This is what a child's finger touches to switch a desktop robot on. Counting from the circuit board's face, the switch beneath has a 2.4 mm square stem that ends at 7.3 mm and moves 0.25 mm under 2.5 N; the panel in front lies between 8.2 and 10.0 mm and has a 7.3 mm round hole on the same axis, while on the panel's back a pin guide comes within 5.3 mm of that axis and, on the other side, a screw boss within 5.1 mm. The part must pass on the full travel, must not come out through the panel, and should match white ABS; 60,000 a year.

With only 0.25 mm of travel, a button hinged or guided by the panel could lose all of it to tolerances. So I let the cap ride on the switch's stem alone. A 2.32 mm square socket presses onto the 2.4 mm stem, with a flared mouth to find it, and a round core above the socket keeps the plastic from getting thick.

The cap is 6.8 mm across, which leaves 0.25 mm all round in the hole, and stands 1.1 mm proud of the panel, so it still projects when pressed. Its top edge has a 0.7 mm radius. An 8.8 mm flange behind the panel can't pass the 7.3 mm hole; it sits 0.5 mm back, so it never rubs at rest, and clears the pin guide by 0.9 mm and the screw boss by 0.7 mm. It is moulded in ABS and parts under the flange, where no line shows.

The part in CadQuery (millimetres):

```python
"""Power button. A cap that rides on the switch's stem, so no tolerance eats its travel; its flange keeps it behind the panel.

z = 0 is the flange's front face, 7.7 mm from the circuit board's face; +z points out through the panel.
"""

import math
import cadquery as cq

DRAFT = 0.7
LEAN = math.tan(math.radians(DRAFT))
PORT_FLOOR = 98.5
BUTTON_D = 7
SWITCH_H = 7.3
SWITCH_STEM = 2.4
BUTTON_PLAY = 0.5
PORT_BOARD_X = 88.5
PANEL_T = 1.8
BUTTON_SEAT = PORT_FLOOR - PANEL_T - PORT_BOARD_X - BUTTON_PLAY


def turned(*profile):
    """A body of revolution about z, from (radius, height) corners."""
    return cq.Workplane("XZ").polyline(profile).close().revolve(360, (0, 0, 0), (0, 1, 0))


def post(d, root, tip):
    """A drafted boss, d across at its tip."""
    return turned((0, root), (d / 2 + LEAN * abs(tip - root), root), (d / 2, tip), (0, tip))


r, top, floor = BUTTON_D / 2 - 0.1, BUTTON_PLAY + 2.9, SWITCH_H - BUTTON_SEAT
button = (
    turned((0, top), (r - 0.05, top), (r, 0), (r + 1, 0), (r + 1, -1), (r - 0.4, -1), (r - 0.45, floor - 1.7), (0, floor - 1.7))
    .faces(">Z")
    .edges()
    .fillet(0.7)
)

base = cq.Workplane("XY", origin=(0, 0, floor - 1.7))
socket = base.rect(SWITCH_STEM - 0.08, SWITCH_STEM - 0.08).extrude(1.7)
lead_in = base.rect(SWITCH_STEM + 0.5, SWITCH_STEM + 0.5).extrude(0.4, taper=40)

result = button.cut(socket).cut(post(1.9, floor - 0.1, top - 1.5)).cut(lead_in)
```
